A take-out robot's pedestal ends in a long nose that carries the traverse beam. Two upright cheeks form the nose, and this part ties them together near its end.

- The cheeks are S235 plate, 9.53 mm thick, with their inner faces 150.9 mm apart. About 77 mm from the nose's end, where the tie is wanted, they are 62 mm deep.
- A flat steel saddle closes the top, and the tie must support it too.
- Beam screws with 16 mm heads sit under the saddle, 35 and 220 mm from the nose's end. A key must reach them from below.
- When the robot's crosswise drive reverses at the far end of the traverse, the nose takes up to 3 kN sideways.
- The pedestal is painted as one unit and works in oil mist.
- 300 are needed a year.

The tie has to stop two steel cheeks and a saddle from racking, so it is a plain S235 rectangle welded to all three. The material matches its neighbours, and the paint covers everything together.

It is 150.9 mm wide, to fill the gap between the cheeks, and 9.53 mm thick, so it can be laser-cut from the same plate as they are. The height is free up to 62 mm. I use 32 mm: 3,000 N pushed from cheek to cheek through 32 x 9.53 mm is 10 MPa, and in shear along the saddle, over 150.9 x 9.53 mm, it is 2 MPa. Both are low for this steel. That leaves 30 mm open above the cheeks' lower edge for the welding torch. At 77 mm from the end, the plate stands well clear of the screw heads on both sides. It needs no holes and no bends.

The part in build123d (millimetres):

```python
"""Nose web, drawn about the middle of its top edge, which meets the saddle; x runs along the nose.

NOSE_WEB holds its place, from the middle of the pedestal's foot, and its height.
"""

import math
from build123d import *

PLATE_10 = 9.53
CHEEK_SPAN = 170
WEB_W = CHEEK_SPAN - 2 * PLATE_10
NOSE_WEB = (655, 32)
UNIT = {"x": Vector(1, 0, 0), "y": Vector(0, 1, 0), "z": Vector(0, 0, 1)}


def outline(points):
    """A closed outline; a third number rounds that corner."""
    turning = sum(a[0] * b[1] - b[0] * a[1] for a, b in zip(points, [*points[1:], points[0]]))
    with BuildSketch() as sketch:
        Polygon(*[p[:2] for p in (points if turning > 0 else points[::-1])], align=None)
        for u, v, r in (p for p in points if len(p) > 2 and p[2]):
            fillet(sketch.vertices().sort_by_distance((u, v, 0))[0], r)
    return sketch.sketch


def rectangle(u0, u1, v0, v1, r=0):
    return outline([(u0, v0, r), (u1, v0, r), (u1, v1, r), (u0, v1, r)])


def pad(sketch, axis, start, end, mode=Mode.ADD):
    plane = {"x": Plane.YZ.offset(start), "y": Plane.XZ.offset(-start), "z": Plane.XY.offset(start)}[axis]
    extrude(plane * sketch, amount=abs(end - start), dir=UNIT[axis] * math.copysign(1, end - start), mode=mode)


height = NOSE_WEB[1]

with BuildPart() as web:
    pad(rectangle(-WEB_W / 2, WEB_W / 2, -height, 0), "x", -PLATE_10 / 2, PLATE_10 / 2)

result = web.part
```
